The lamp column of a disinfection robot needs a base plate. Its datum is the column's axis; x runs across the robot, y to the rear.

Below is a flat steel bridge with four M6 threads at 184 × 164 mm, cut open under the lamp holders, the heads of the column's screws and the grommet. Above stands the aluminium column, 182 across, with six M6 threads on a 171 circle, at 30°, 90° and so on from x. Six lamp holders pass through at 72 radius, at 0°, 60° and so on. Each is 19 across, with two M3 screws 28 apart, square to the radius, from below. Lamp leads need a 50 mm grommet in the middle.

The body's cover rests on six M4 points, 10 above the bridge, at x ±154 and y −153, −6 and 160. A foam ring under it, 216 across, must seal on the plate. The cover's screen hangs to the plate's level, ahead of y −123 and within x ±112.

An earth lead reaches the column's top; the plate must be earthed through the column. A push from front or rear that tips the robot puts 74 N m on it. 300 a year.

The screen decides the outline. A full rectangle under all six cover points would run into it, so the plate is an H. The middle is 218 mm deep, just enough for the 216 foam ring, and ends 14 behind the screen. Two side rails, 35 wide and 337 long, carry the cover's points past it.

It is laser cut from 3 mm 5052-H32 and left bare, because a coating would insulate it from the column. It lies flat on the bridge, which backs it up where the column presses. The tipping moment lifts two bolts at 164 mm pitch: 74 / (2 × 0.164) = 226 N each. On that side nothing backs the plate, and it bends between the two bolts, 184 apart. The column's screw midway between them pulls 4 × 74 / (6 × 0.171) = 289 N, and its two neighbours half of that, 18 inside the bolts: 289 / 2 × 92 + 144 × 18 = 15,900 N mm. The section from grommet to edge, 77 × 3² / 6 = 116 mm³, then sees 137 MPa, and 5052-H32 yields at about 190.

The holders pass through 19.5 mm holes, and their screws bite in M3 threads cut in the plate, so no nuts are needed under the lamps. M6 screws pass through 6.6 mm holes. The bridge bolts lie outside the foam ring and don't disturb the seal.

Six 7.1 mm holes take clinched M4 standoffs, 10 high, for the cover. They lie 8 mm from the rails' outer edge, which is what a clinched standoff of this size needs. Rails 34 wide would leave only 7, and then the edge bulges and the grip suffers. All outline corners have 8 mm radii.

CAD program (CadQuery, mm):

```python
"""Lower lamp plate. Carries the column, and on its side rails the six standoffs of the deck, which is the top of the body's cover."""

from math import cos, radians, sin
import cadquery as cq

DECK_SCREW_X, DECK_SCREW_YS = 154, (-133, 14, 180)
DECK_SCREWS = [(side * DECK_SCREW_X, y) for side in (1, -1) for y in DECK_SCREW_YS]
DECK_SEAL = (216, 12)  # a foam ring under the deck: diameter and free height; the lamp plate squeezes it to 8.5
TOWER_GROMMET = 50
TOWER_Y, TUBES = 20, 6
PORT_R = 85.5
TUBE_R = 72
HOLDER_D = 19
HOLDER_PITCH = 28
LAMP_PLATE = 3
LAMP_PLATE_BOLTS = (184, 164)
CLEAR = {3: 3.4, 4: 4.5, 6: 6.6}
STANDOFF_D = {3: 4.2, 4: 7.1}
SIDES = (1, -1)


def grid(pitch, centre=(0, 0)):
    return [(centre[0] + i * pitch[0] / 2, centre[1] + j * pitch[1] / 2) for i in SIDES for j in SIDES]


def ring(radius, count, start=0):
    return [(radius * cos(radians(start + 360 * k / count)), radius * sin(radians(start + 360 * k / count))) for k in range(count)]


def moved(points, by):
    return [(x + by[0], y + by[1]) for x, y in points]


PORTS = ring(PORT_R, TUBES, 180 / TUBES)
TUBE_PLACES = ring(TUBE_R, TUBES)
HOLDER_SCREWS = [
    point
    for side in SIDES
    for place, across in zip(TUBE_PLACES, ring(side * HOLDER_PITCH / 2, TUBES, 90))
    for point in moved([place], across)
]
LAMP_PLATE_HOLES = (([(0, 0)], TOWER_GROMMET), (TUBE_PLACES, HOLDER_D + 0.5), (PORTS, CLEAR[6]), (HOLDER_SCREWS, 3))

posts = moved(DECK_SCREWS, (0, -TOWER_Y))
front, rear, rail = posts[0][1] - 12, posts[-1][1] + 12, 35
plate = (
    cq.Workplane("XY")
    .rect(2 * DECK_SCREW_X, DECK_SEAL[0] + 2)
    .extrude(LAMP_PLATE)
    .pushPoints([(side * (DECK_SCREW_X + 8 - rail / 2), (front + rear) / 2) for side in SIDES])  # a clinched standoff needs 8 to the edge
    .rect(rail, rear - front)
    .extrude(LAMP_PLATE)
    .edges("|Z")
    .fillet(8)
)
for points, diameter in (*LAMP_PLATE_HOLES, (grid(LAMP_PLATE_BOLTS), CLEAR[6]), (posts, STANDOFF_D[4])):
    plate = plate.faces(">Z").workplane(origin=(0, 0, 0)).pushPoints(points).hole(diameter)

result = plate
```
